Pool water rises into this basket, which keeps leaves and grit over 0.5 mm; a finer basket surrounds it. Coordinates: x forward, y across, z up from the pool floor.

- Outer basket: floor at z 38. Outside at z 36: x 5 to 85, y ±119; rear, front and sides lean out 3°, 25.5° and 6.5°; walls 2 mm. Side windows end at z 130.
- Its inlet upstand, centred on x 51: 36.3 x 141.3 mm at z 54, widening downward at 11°.
- Flap over the inlet: 143.6 mm long, underside z 60, on 3 mm pins at x 74.5, z 61.5. It opens 70° and needs a stop; two heels at y ±38, 8 mm wide and level with its underside, reach 9 mm forward of the pins' axis for this. Its spring leans on the inlet's front.
- Grip: feet 20 x 12 mm at (51, ±83).
- Filter cloth: woven polypropylene, 0.5 mm thick.
- Lid: z 158 at x 0, falling 6.3° forward.
- Lifting it brings the outer basket along; a firm pull parts them.
- Holds 0.8 kg of dirt; 30,000 yearly.

The cloth is polypropylene, so the basket is too, and the cloth can be welded into recesses round the windows. Walls are 2 mm and lean outward, which suits the mould and makes emptying easy. The room inside is just over 2 l.

A chimney with a 35 x 140 mm mouth at z 60 widens downward at 11° and drops over the upstand with 0.5 mm of play, so it finds its own place. Its foot stands on the outer basket's floor. Lugs beside it hold the flap's pins, and two ribs stop the flap at 70°.

Ramped fins centre the basket with 0.5 mm of play at the front and 0.7 mm at the rear. On each side a spring leg, 2.8 mm thick at its root, hooks 1.1 mm under the top of the outer window. Bending over about 17.5 mm strains it by 1.5 × 2.8 × 1.1 / 17.5² = 1.5%, easy for polypropylene. The barb is sloped, so a firm pull lets go.

Low rims on the floor locate the grip's feet.

CAD program (FreeCAD, mm):

```python
"""Inner basket."""

import math
import FreeCAD as App
import Part
from FreeCAD import Vector

DRAFT = 0.8


def polar(centre, r, degrees):
    return (centre[0] + r * math.cos(math.radians(degrees)), centre[1] + r * math.sin(math.radians(degrees)))


TOP_Z = 150
SLOPE = 6.3
INTAKE_X = 51
OUTER = (36, (5, 85, 119), (3, 25.5, 6.5))
INNER = (41, (13, 79, 112), (2.5, 24, 4.5))
BASKET_WALL, INNER_W, MESH_T, MESH_LAND = 2, 8, 0.5, 5
FIN_Y, FIN_X, FIN_H, FIN_PLAY = 54, 62, 16, 0.5
LATCH_T = 2.6
LATCH_Y = 125.2
LATCH_BARB = 1.1
LATCH_ROOT = 3.5
CHIMNEY = (35, 140)
CHIMNEY_Z = 60
FLAP_AT = (74.5, 61.5)
FLAP_ANGLE = 70
CHIMNEY_LEAN = 11
CHIMNEY_T = 1.7
LUG_Y, LUG_T = 72.3, 3.2
HEEL_Y = 38
GRIP_B = 20
GRIP_FOOT = (77, 89)
TOP = App.Placement(Vector(0, 0, TOP_Z), App.Rotation(Vector(0, 1, 0), SLOPE))


def tan(degrees):
    return math.tan(math.radians(degrees))


def top_z(x, w):
    """Height over x of the sloping plane w."""
    return TOP_Z - x * tan(SLOPE) + w / math.cos(math.radians(SLOPE))


def contour(points, z, inset=0.0):
    """Closed outline at height z through (x, y, corner radius), anticlockwise, moved inward by inset."""
    corners = []
    for a, b, c in zip(points[-1:] + points[:-1], points, points[1:] + points[:1]):
        come = Vector(b[0] - a[0], b[1] - a[1], 0).normalize()
        go = Vector(c[0] - b[0], c[1] - b[1], 0).normalize()
        left = Vector(-come.y - go.y, come.x + go.x, 0) * (1 / (1 + come.dot(go)))
        hand, tip = math.copysign(1, come.cross(go).z), Vector(b[0], b[1], z) + left * inset
        r = b[2] - hand * inset if len(b) > 2 and b[2] else 0
        reach = r * math.tan(math.acos(max(-1, min(1, come.dot(go)))) / 2)
        middle = tip + (left - Vector(left).normalize()) * (hand * r)
        corners.append((tip - come * reach, middle, tip + go * reach, r))
    edges = []
    for (start, middle, end, r), following in zip(corners, corners[1:] + corners[:1]):
        if r:
            edges.append(Part.Arc(start, middle, end).toShape())
        if (end - following[0]).Length > 1e-6:
            edges.append(Part.LineSegment(end, following[0]).toShape())
    return Part.Wire(edges)


def oblong(x0, x1, y0, y1, r=0):
    return [(x0, y0, r), (x1, y0, r), (x1, y1, r), (x0, y1, r)]


def centred(x, y, size, r=0):
    return oblong(x - size[0] / 2, x + size[0] / 2, y - size[1] / 2, y + size[1] / 2, r)


def ruled(*wires):
    return Part.makeLoft(list(wires), True, True)


def prism(outline, z0, z1, inset=0.0, draft=DRAFT):
    """Drafted extrusion of points: full size at z0, smaller toward z1."""
    if not draft:
        return Part.Face(contour(outline, z0, inset)).extrude(Vector(0, 0, z1 - z0))
    return ruled(contour(outline, z0, inset), contour(outline, z1, inset + abs(z1 - z0) * tan(draft)))


def post(d, z0, z1, at=(0, 0), draft=DRAFT):
    """Drafted boss or core pin: diameter d at z0, smaller toward z1."""
    h = abs(z1 - z0)
    return Part.makeCone(d / 2, d / 2 - h * tan(draft), h, Vector(at[0], at[1], z0), Vector(0, 0, z1 - z0))


def rib(a, b, t, z0, z1, draft=DRAFT):
    """Drafted rib from a to b, t thick at z0."""
    length, angle = math.dist(a, b), math.degrees(math.atan2(b[1] - a[1], b[0] - a[0]))
    shape = prism(oblong(0, length, -t / 2, t / 2), z0, z1, draft=draft)
    return shape.rotated(Vector(0, 0, 0), Vector(0, 0, 1), angle).translated(Vector(a[0], a[1], 0))


def across(points, y0, y1):
    """An x, z outline drawn out from y0 to y1."""
    return prism(points, -y0, -y1, draft=0).rotated(Vector(0, 0, 0), Vector(1, 0, 0), 90)


def under(w):
    """All that lies below the sloping plane w."""
    return Part.makeBox(800, 800, 400, Vector(-400, -400, w - 400)).transformed(TOP.toMatrix())


def basket_at(basket, z):
    """Rear, front and half width of a basket's outside at height z."""
    floor, (rear, front, half), lean = basket
    return rear - (z - floor) * tan(lean[0]), front + (z - floor) * tan(lean[1]), half + (z - floor) * tan(lean[2])


def basket_body(basket, wall, corner):
    rows = []
    for z, r in ((basket[0] + wall, 8), (175, corner)):
        rear, front, half = basket_at(basket, z)
        rows.append(contour(oblong(rear + wall, front - 1.1 * wall, wall - half, half - wall, r - wall), z))
    return ruled(*rows)


def mesh_span(basket, wall):
    """Lowest and highest z of the mesh on one wall."""
    return basket[0] + 7, {"rear": (142, 140), "front": (128, 126), "side": (135, 120)}[wall][basket is INNER]


def mesh_corners(basket, wall, z, margin=0.0):
    """The two ends of a wall's mesh at height z; on the side walls, of the left one."""
    rear, front, half = basket_at(basket, z)
    keep = 8.5 + 0.11 * (z - basket[0]) * (1 if basket is OUTER else 0.5) + margin
    if wall == "side":
        return Vector(rear + keep, half, z), Vector(front - keep, half, z)
    x = {"rear": rear, "front": front}[wall]
    return Vector(x, keep - half, z), Vector(x, half - keep, z)


def polygon_face(points):
    return Part.Face(Part.makePolygon(points + points[:1]))


def windows(basket, wall, sign=1, reach=6):
    """Cutters of one wall's windows, two rows parted by bars, and of the recess that shields the mesh's edge."""
    low, high = mesh_span(basket, wall)
    middle, bars, cutters = (low + high) / 2, [] if wall == "side" else [-FIN_Y, 0, FIN_Y], []
    way = {"rear": Vector(-1, 0, 0), "front": Vector(1, 0, 0), "side": Vector(0, 1, 0)}[wall]
    for z0, z1 in ((low + MESH_LAND, middle - 2.5), (middle + 2.5, high - MESH_LAND)):
        rows = []
        for z in (z0, z1):
            a, b = mesh_corners(basket, wall, z, MESH_LAND)
            rows.append([a, *(Vector(a.x, y + k, z) for y in bars for k in (-3, 3)), b])
        for k in range(0, len(rows[0]), 2):
            face = polygon_face([p - way * 3 for p in (rows[0][k], rows[0][k + 1], rows[1][k + 1], rows[1][k])])
            cutters.append(face.extrude(way * (3 + reach)))
    (a, b), (c, d) = (mesh_corners(basket, wall, z, -0.4) for z in (low - 0.4, high + 0.4))
    cutters.append(polygon_face([p - outward(basket, wall) * MESH_T for p in (a, b, d, c)]).extrude(way * reach))
    return [c.mirror(Vector(0, 0, 0), Vector(0, 1, 0)) for c in cutters] if sign < 0 else cutters


def all_windows(basket):
    return windows(basket, "rear") + windows(basket, "front") + windows(basket, "side") + windows(basket, "side", -1)


def outward(basket, wall):
    (a, b), (c, _) = (mesh_corners(basket, wall, z) for z in mesh_span(basket, wall))
    return (b - a).cross(c - a).normalize() * (1 if wall == "front" else -1)


CHIMNEY_OUTLINE = centred(INTAKE_X, 0, CHIMNEY, 3)


def funnel(inset, z0, z1):
    """The chimney's bore between two heights, moved inward by inset; it widens downward."""
    return prism(CHIMNEY_OUTLINE, z0, z1, inset - (CHIMNEY_Z - z0) * tan(CHIMNEY_LEAN), CHIMNEY_LEAN)


INNER_FLOOR, INNER_GATE = INNER[0] + BASKET_WALL, (21, 0)
GRIP_FEET = [oblong(INTAKE_X - GRIP_B / 2, INTAKE_X + GRIP_B / 2, *sorted((s * GRIP_FOOT[0], s * GRIP_FOOT[1]))) for s in (-1, 1)]


def flap_pin_way(sign):
    """The seat of a flap pin, and its way in through the side wall."""
    seat, way = Vector(FLAP_AT[0], sign * (LUG_Y - 1), FLAP_AT[1]), Vector(0, sign, 0)
    pin = Part.makeCylinder(2.95 / 2, LUG_T + 2, seat, way)
    return pin.fuse(Part.makeCylinder(3.6 / 2, 120 - (LUG_T + 2), seat + way * (LUG_T + 2), way))


LATCH_SILL, LATCH_TOP = mesh_span(OUTER, "side")[1] - MESH_LAND, top_z(FIN_X, INNER_W) - LATCH_ROOT


def fins():
    """Fins that centre the inner basket in the outer one; their feet are ramps."""
    shapes = []
    for k, way in ((0, -1), (1, 1)):
        top = top_z(basket_at(INNER, 150)[k], INNER_W)
        root, edge = (lambda z: basket_at(INNER, z)[k] - way), (lambda z: basket_at(OUTER, z)[k] - way * (1.1 * BASKET_WALL + FIN_PLAY))
        knee = top - (3 if way < 0 else FIN_H / 2)
        profile = [(root(top - FIN_H), top - FIN_H), (edge(knee), knee), (edge(top + 2), top + 2), (root(top + 2), top + 2)][::way]
        shapes += [across(profile, y - 2, y + 2).common(rib((-10, y), (150, y), 2.2, 160, 120, 0.55)) for y in (-FIN_Y, FIN_Y)]
    return shapes


def latch(sign):
    """A side fin: a spring leg whose barb lies under the top of the outer basket's window, and lets go under a firm pull."""
    wall, top = lambda z: basket_at(OUTER, z)[2] - BASKET_WALL, LATCH_TOP + LATCH_ROOT + 1
    face, root, sill = wall(LATCH_SILL), basket_at(INNER, LATCH_TOP)[2] - 1, LATCH_SILL - 0.15
    barb = [(face + LATCH_BARB, sill - LATCH_BARB * tan(30) - 0.6), (face + LATCH_BARB, sill - LATCH_BARB * tan(30)), (face - FIN_PLAY, sill + FIN_PLAY * tan(30))]
    profile = [(root, LATCH_TOP), (LATCH_Y - 0.3, LATCH_TOP, 1), (LATCH_Y, sill - 8), (LATCH_Y + 0.6, sill - 8), *barb, (LATCH_Y + 2.5, LATCH_TOP - 1), (wall(LATCH_TOP + 1) - FIN_PLAY, LATCH_TOP + 1),
               (wall(top) - FIN_PLAY, top), (root, top)]
    leg = prism([(sign * y, *rest) for y, *rest in profile][::sign], 0, 4, draft=0)
    # x, y, z of the profile become y, z, x
    leg = leg.rotated(Vector(0, 0, 0), Vector(1, 1, 1), 120).translated(Vector(FIN_X - 2, 0, 0))
    return leg.common(rib((FIN_X, sign * 110), (FIN_X, sign * 140), LATCH_T + 0.3, top, sill - 9, 0.55))


def make_inner_basket():
    rear, front, half = INNER[1]
    foot, (hx, hz) = OUTER[0] + BASKET_WALL, FLAP_AT
    pads = [(x, y) for x in (rear + 9, front - 7) for y in (8 - half, half - 8)]
    basket = basket_body(INNER, 0, 14).fuse(fins())
    basket = basket.cut(all_windows(INNER))
    basket = basket.fuse([latch(-1), latch(1)])
    basket = basket.common(under(INNER_W))
    basket = basket.cut(basket_body(INNER, BASKET_WALL, 14))
    basket = basket.fuse([funnel(-CHIMNEY_T, INNER_FLOOR - 1, CHIMNEY_Z), prism(CHIMNEY_OUTLINE, INNER[0] + 1, foot, -6.1, 2)])
    lug = [(hx - 7, INNER_FLOOR - 1), (hx + 4.5, INNER_FLOOR - 1), (hx + 4, hz + 4, 3.8), (hx - 4, hz + 4, 3.8)]
    basket = basket.fuse([across(lug, s * (LUG_Y - 1), s * (LUG_Y + LUG_T + 1)).common(
        rib((hx - 10, s * (LUG_Y + LUG_T / 2)), (hx + 10, s * (LUG_Y + LUG_T / 2)), LUG_T + 0.4, INNER_FLOOR - 1, hz + 5, 0.55)) for s in (-1, 1)])
    basket = basket.fuse([prism(outline, INNER_FLOOR - 1, INNER_FLOOR + 2, -2.6).cut(prism(outline, INNER_FLOOR + 2, INNER_FLOOR, -0.2)) for outline in GRIP_FEET])  # sockets of the grip
    basket = basket.cut([prism(centred(INTAKE_X, s * (GRIP_FOOT[1] + 1.5), (7, 4)), INNER_FLOOR + 2, INNER_FLOOR, draft=3) for s in (-1, 1)])  # room for its gate mark
    basket = basket.fuse(post(9, INNER[0] + 1, foot, INNER_GATE, 20))
    basket = basket.cut(post(5, INNER_FLOOR, foot + BASKET_WALL, INNER_GATE, 20))  # dimple that takes the gate
    basket = basket.fuse([post(10, INNER_FLOOR - 1, INNER_FLOOR + 0.8, at, 20) for at in pads])
    basket = basket.fuse([rib(a, b, 2.2, INNER_FLOOR - 1, INNER_FLOOR + 0.5, 20) for a, b in [*zip(pads[:2], pads[2:]), *((at, (at[0], math.copysign(GRIP_FOOT[0], at[1]))) for at in pads)]])
    heel = polar(FLAP_AT, hz - CHIMNEY_Z, -90 - FLAP_ANGLE)  # the underside of the open flap's heels
    top, low = polar(heel, 4, -FLAP_ANGLE), polar(heel, 20, -FLAP_ANGLE)
    stop = across([(hx - 4.5, low[1]), low, top, (hx - 4.5, top[1])], -50, 50).common(basket_body(INNER, 1, 14))
    basket = basket.fuse([stop.common(rib((hx - 10, s * HEEL_Y), (hx + 10, s * HEEL_Y), 2.4, INNER_FLOOR - 1, hz, 0.55)) for s in (-1, 1)])
    basket = basket.cut([funnel(0, foot, CHIMNEY_Z)] + [flap_pin_way(s) for s in (-1, 1)])
    return basket.removeSplitter()


result = make_inner_basket()
Part.show(result)
```
